Two gear meshes in a robot's wrist must run without play, though their centres are fixed and we can't grind teeth. In each, a 22-tooth pinion of module 1 drives a fixed wheel 45 mm away, and this part turns beside that wheel and is sprung against it, so that the pair grips the pinion's teeth from both sides. The fixed wheel's hub is 44.96 mm across, and a retaining ring leaves 3.1 mm of width on it. Springs 4 mm thick and 10 mm long push with 32 N each at radius 27, half sunk in the fixed wheel: six at one mesh, two at the other. The springs are evenly spaced, one of them in line with a tooth. A 3 mm pin at that radius, 30 degrees on from this spring in the direction that the springs turn this part, holds the pair wound up during fitting. One design should serve both places, 2,000 a year.

The part needs the same 68 teeth as its partner and has 3.1 mm of width, so it is a flat disc 3 mm thick. That makes ground plate of tempered 42CrMo4 the natural stock. The blank is laser-cut with a 43 mm hole and bored to 45 mm, and the teeth are hobbed on that bore.

Six recesses at radius 27 take the springs. At the mesh with two springs, four stay empty, which costs less than a second design. Each is 2 mm deep, half a spring, and leaves 1 mm of web. One end of the recess pushes on the spring; the other stands off by 1.5 mm, so the wheel drops over the springs: until it is wound up they lie 10.5 mm long in the fixed wheel's recesses, and this recess is 11.4 mm long.

Six springs give 6 × 32 × 0.027 = 5.2 N m between the wheels. The 3 mm pin hole goes right through, and the hob is indexed from it, so the pin brings both sets of teeth into line for the pinion to enter.

The model, in build123d:

```python
"""J5 scissor wheel."""

import math
from collections import namedtuple
from math import acos, cos, degrees, radians, sin, tan
from build123d import *

Cut = namedtuple("Cut", "kind name side level at size depth")
Leaf = namedtuple("Leaf", "corners holes folds", defaults=((), ()))
Sheet = namedtuple("Sheet", "thickness leaf radius", defaults=(0,))
Gear = namedtuple("Gear", "module teeth shift start end play")


def polar(radius, angle, centre=(0, 0)):
    return centre[0] + radius * cos(radians(angle)), centre[1] + radius * sin(radians(angle))


def ring(circle, count, start=0, centre=(0, 0)):
    return [polar(circle / 2, start + 360 * k / count, centre) for k in range(count)]


def box(u0, u1, v0, v1, radius=0):
    return [(u0, v0, radius), (u1, v0, radius), (u1, v1, radius), (u0, v1, radius)]


CENTRE = [(0, 0)]
LEAD_IN = 0.5
SPRUNG_PLAY = 0.08
PITCH = {3: 0.5, 4: 0.7, 5: 0.8, 6: 1, 8: 1.25, 10: 1.5, 12: 1.75, 16: 2}
SCISSOR_TEETH = Gear(1, 68, 0, 0, 3, SPRUNG_PLAY)
SCISSOR_BORE = 45
SCISSOR_TURN = degrees(SPRUNG_PLAY / (SCISSOR_TEETH.teeth / 2))
SPRING_OUTER = 4
SPRING_FITTED = 10
SPRING_RADIUS = 27
OUTPUT_SPRINGS = 6
RECESS_CORNER = 1.2


def spring_seats(side, level, count, slack, pin_angle, width):
    """Recesses that stand off each end of the springs by slack, and the hole for the setting pin."""
    recess = box(-3, 3, -SPRING_FITTED / 2 - slack[0], SPRING_FITTED / 2 + slack[1], RECESS_CORNER)
    return [Cut("recess", "spring seats", side, level, ring(2 * SPRING_RADIUS, count), recess, SPRING_OUTER / 2), Cut("drill", "setting pin", side, level, [polar(SPRING_RADIUS, pin_angle)], 3, width)]


SCISSOR_BLANK = Sheet(SCISSOR_TEETH.end, Leaf(70, [(SCISSOR_BORE - 2, CENTRE)]))
SCISSOR_CUTS = [Cut("bore", "hub seat", "-Z", 0, CENTRE, SCISSOR_BORE, SCISSOR_TEETH.end + 0.5),
                *spring_seats("-Z", 0, OUTPUT_SPRINGS, (1.5, -SPRING_RADIUS * radians(SCISSOR_TURN)), 30, SCISSOR_TEETH.end)]
AXES = {"X": Vector(1, 0, 0), "Y": Vector(0, 1, 0), "Z": Vector(0, 0, 1)}
CUT = Mode.SUBTRACT


def on(axis, level):
    """The sketch plane across an axis: (y, z) on X, (x, z) on Y, (x, y) on Z."""
    return {"X": Plane.YZ.offset(level), "Y": Plane.XZ.offset(-level), "Z": Plane.XY.offset(level)}[axis]


def outward(side):
    return AXES[side[1]] * (1 if side[0] == "+" else -1)


def outline(size, at=CENTRE, corner=0):
    """A sketch at each place: a circle for a number, a rectangle for (width, height), else a polygon of (u, v, radius)."""
    with BuildSketch() as one:
        if isinstance(size, list):
            Polygon(*(c[:2] for c in size), align=None)
            for u, v, radius in (c for c in size if len(c) > 2 and c[2]):
                fillet(one.vertices().sort_by_distance((u, v, 0))[0], radius)
        elif isinstance(size, tuple):
            RectangleRounded(*size, corner) if corner else Rectangle(*size)
        else:
            Circle(size / 2)
    with BuildSketch() as pattern:
        with Locations(*at):
            add(one.sketch)
    return pattern.sketch


def pad(axis, start, end, sketch, mode=Mode.ADD, draft=0, edge=0):
    """Extrudes a sketch from one level to another, with draft and a radius on the far edge."""
    way = AXES[axis] * (1 if end > start else -1)
    for face in (on(axis, start) * sketch).faces():
        with BuildPart() as feature:
            extrude(face if face.normal_at().dot(way) > 0 else -face, abs(end - start), taper=draft)
            if edge:
                fillet(feature.faces().sort_by(Axis((0, 0, 0), way))[-1].edges(), edge)
        add(feature.part, mode=mode)


def spun(rows, places=(Location(),), mode=Mode.ADD):
    """Revolves (diameter, z, radius) rows about z, at each place."""
    with BuildPart() as feature:
        revolve((Plane.XZ * outline([(d / 2, *rest) for d, *rest in rows])).faces(), Axis.Z)
    add([place * feature.part for place in places], mode=mode)


def mouths(side, level, at):
    """A frame at each place on a face, with z out of the metal."""
    return [Plane(on(side[1], level).from_local_coords(p), z_dir=outward(side)).location for p in at]


def pilot_hole(cut):
    """Diameter and full depth of the drill that goes before a blind tap or reamer."""
    return (cut.size - PITCH[cut.size], cut.depth + 3 * PITCH[cut.size]) if cut.kind == "tap" else (round(cut.size - 0.2, 1), cut.depth + (0.6 if cut.kind == "flat ream" else 1))


def machined(cuts):
    """Cuts the faces, seats and holes of a list."""
    for cut in cuts:
        kind, _, side, level, at, size, depth = cut
        axis, out, places = side[1], 1 if side[0] == "+" else -1, mouths(side, level, at)
        if kind in ("face", "disc"):
            pad(axis, level, level + out * (depth + 1), outline(size, at), CUT)
        elif kind in ("pocket", "notch"):
            pad(axis, level + out, level - out * depth, outline(size, at, min(size) / 2 - 0.01 if kind == "notch" else 10.5), CUT)
        elif kind == "recess":
            for u, v in at:
                pad(axis, level + out, level - out * depth, Pos(u, v) * Rot(0, 0, degrees(math.atan2(v, u))) * outline(size), CUT)
        elif kind == "flats":
            with BuildSketch() as waste:
                Circle(max(size))
                Rectangle(*size, mode=CUT)
            pad(axis, level, level - out * depth, waste.sketch, CUT)
        elif kind == "groove":
            spun([(size[0], 1), (size[1], 1), (size[1], -depth), (size[0], -depth)], places, CUT)
        elif kind in ("tap", "ream", "flat ream"):
            drill, deep = pilot_hole(cut)
            spun([(0, 0), (size, 0), (size, -depth), (drill, -depth), (drill, -deep), (0, -deep - drill / 2 * tan(radians(20)) * (kind != "flat ream"))], places, CUT)
        elif kind in ("bore", "chamfer"):
            spun([(0, 1), (size, 1), (size, 0), (size + 2 * LEAD_IN, 0), (size, -LEAD_IN), (size, -depth), (0, -depth)], places, CUT)
        else:
            floor = -depth - (0 if kind in ("sink", "round", "register") else 2 * PITCH[size] + 1 if "tap" in kind else 1)
            spun([(0, 1), (size, 1), (size, floor), (0, floor)], places, CUT)


def leaf_sketch(leaf):
    with BuildSketch() as flat:
        add(outline(leaf.corners))
        for size, at in leaf.holes:
            add(outline(size, at, 1.5), mode=CUT)
    return flat.sketch


def bend_frames(sheet, fold):
    """The frames of a fold's edge, of its axis and of the flat beyond it."""
    edge, rise = Pos(*fold.at) * Rot(0, 0, fold.heading - 90), sheet.thickness + sheet.radius if fold.angle > 0 else -sheet.radius
    return edge, edge * Pos(0, 0, rise), edge * Pos(0, 0, rise) * Rot(fold.angle, 0, 0) * Pos(0, 0, -rise)


def folded(sheet, leaf=None, frame=Location()):
    """Extrudes a flat of sheet metal, then each bend on its edges and the flat beyond it."""
    leaf, thick = leaf or sheet.leaf, sheet.thickness
    extrude((frame * leaf_sketch(leaf)).faces(), thick, dir=Plane(frame).z_dir)
    for fold in leaf.folds:
        edge, hinge, flat = (frame * place for place in bend_frames(sheet, fold))
        section = edge * Plane.XZ.location * outline((fold.width, thick), [(0, thick / 2)])
        revolve(section.faces(), Axis(hinge.position, Plane(hinge).x_dir * fold.angle), abs(fold.angle))
        folded(sheet, fold.leaf, flat)


def toothed(gear):
    """Cuts the gaps of a 20 degree involute gear, with a tooth on +x."""
    module, teeth, shift = gear[:3]
    pitch, slope = module * teeth / 2, radians(20)
    base, root, tip = pitch * cos(slope), pitch + (shift - 1.25) * module, pitch + (shift + 1.05) * module
    half_tooth = 90 / teeth + degrees((shift * module * tan(slope) - gear.play / 4) / pitch)

    def flank(radius, side):
        roll = acos(min(base / radius, 1))
        half_gap = 180 / teeth - half_tooth + degrees(tan(roll) - roll - tan(slope) + slope)
        return polar(radius, 180 / teeth + side * half_gap)

    foot = max(base, root)
    with BuildSketch() as gap:
        with BuildLine():
            for side in (-1, 1):
                Spline(*(flank(foot + (tip - foot) * (k / 6) ** 1.5, side) for k in range(7)))
                if foot > root:
                    Line(flank(root, side), flank(foot, side))
            Line(flank(root, -1), flank(root, 1))
            Polyline(flank(tip, -1), polar(tip + module, 180 / teeth), flank(tip, 1))
        make_face()
    with BuildPart() as cutter:
        pad("Z", gear.start, gear.end, gap.sketch)
    add([Rot(0, 0, 360 * k / teeth) * cutter.part for k in range(teeth)], mode=CUT)


with BuildPart() as wheel:
    folded(SCISSOR_BLANK)
    machined(SCISSOR_CUTS)
    toothed(SCISSOR_TEETH)

result = wheel.part
```
